This is the upright inside the body of a serving robot. It stands on a welded foot plate and ends under a welded cap; the faces are 580 mm apart. Take the foot's upper face as zero.

A loaded tray, 398 mm ahead of the upright's axis, bends it forward with 50 N m over its whole length. A push of 60 N at the shoulders, 616 mm up, adds to that. The tray should not visibly sag.

Its rear face must be flat and 20 mm behind the axis. Two panels are screwed there on the centre line with M4: one with the motor electronics, about 1.7 kg, at 151 and 225 mm; a light circuit board's plate at 510 and 560 mm. Cable looms are strapped to both sides. Indoors, 100 a year.

Stiffness and a flat back point to a square tube. A rear face 20 mm from the axis makes it 40 mm wide, and stock 40 x 40 x 2 in mild steel is cheap and welds easily. It is sawn to 580 mm, drilled and tapped, then powder coated with its end plates.

The worst moment is at the foot: 50 + 60 x 0.616 = 87 N m. With a section modulus of about 3,470 mm³ that is 25 MPa. Under the full tray the top leans by 50,000 x 580 / (210,000 x 69,400) = 0.002 rad, so the tray sinks 0.8 mm, which nobody sees.

The four M4 threads go through the rear wall only. In 2 mm they have just under three turns, enough for panels this light, but not for a careless mechanic, so the screws want thread lock and a light hand. The flat sides also suit the strapped looms.

The part in CadQuery (millimetres):

```python
"""Spine."""

import cadquery as cq

SCREEN_Z = 732
PLATE_Z = 90
PLATE_T = 5
PLATE_TOP = PLATE_Z + PLATE_T
PILLAR_L = 90
DECK_T = 4
DECK_Z = PLATE_TOP + PILLAR_L
DECK_TOP = DECK_Z + DECK_T
SPINE = 40
SPINE_WALL = 2
END_T = 8
YOKE_Z = 785
SPINE_Z0, SPINE_Z1 = DECK_TOP + END_T, YOKE_Z - END_T
DRIVE_PANEL_SCREWS = [(0, 348), (0, 422)]
CARRIER_SCREWS = 50


def corners(w, h, at=(0, 0)):
    """The corners of a hole pattern; two of them if one side is 0."""
    return sorted({(at[0] + a * w / 2, at[1] + b * h / 2) for a in (-1, 1) for b in (-1, 1)})


SPINE_TAPS = [z - SPINE_Z0 for _, z in DRIVE_PANEL_SCREWS + corners(0, CARRIER_SCREWS, (0, SCREEN_Z))]

bore = (
    cq.Workplane("XY")
    .rect(SPINE - 2 * SPINE_WALL, SPINE - 2 * SPINE_WALL)
    .extrude(SPINE_Z1 - SPINE_Z0)
    .edges("|Z")
    .fillet(SPINE_WALL)
)
taps = cq.Workplane("XZ").pushPoints([(0, z) for z in SPINE_TAPS]).circle(2).extrude(-SPINE)

tube = (
    cq.Workplane("XY")
    .rect(SPINE, SPINE)
    .extrude(SPINE_Z1 - SPINE_Z0)
    .edges("|Z")
    .fillet(2 * SPINE_WALL)
    .cut(bore)
    .cut(taps)  # M4, for the drive panel and the board's carrier
)

result = tube
```
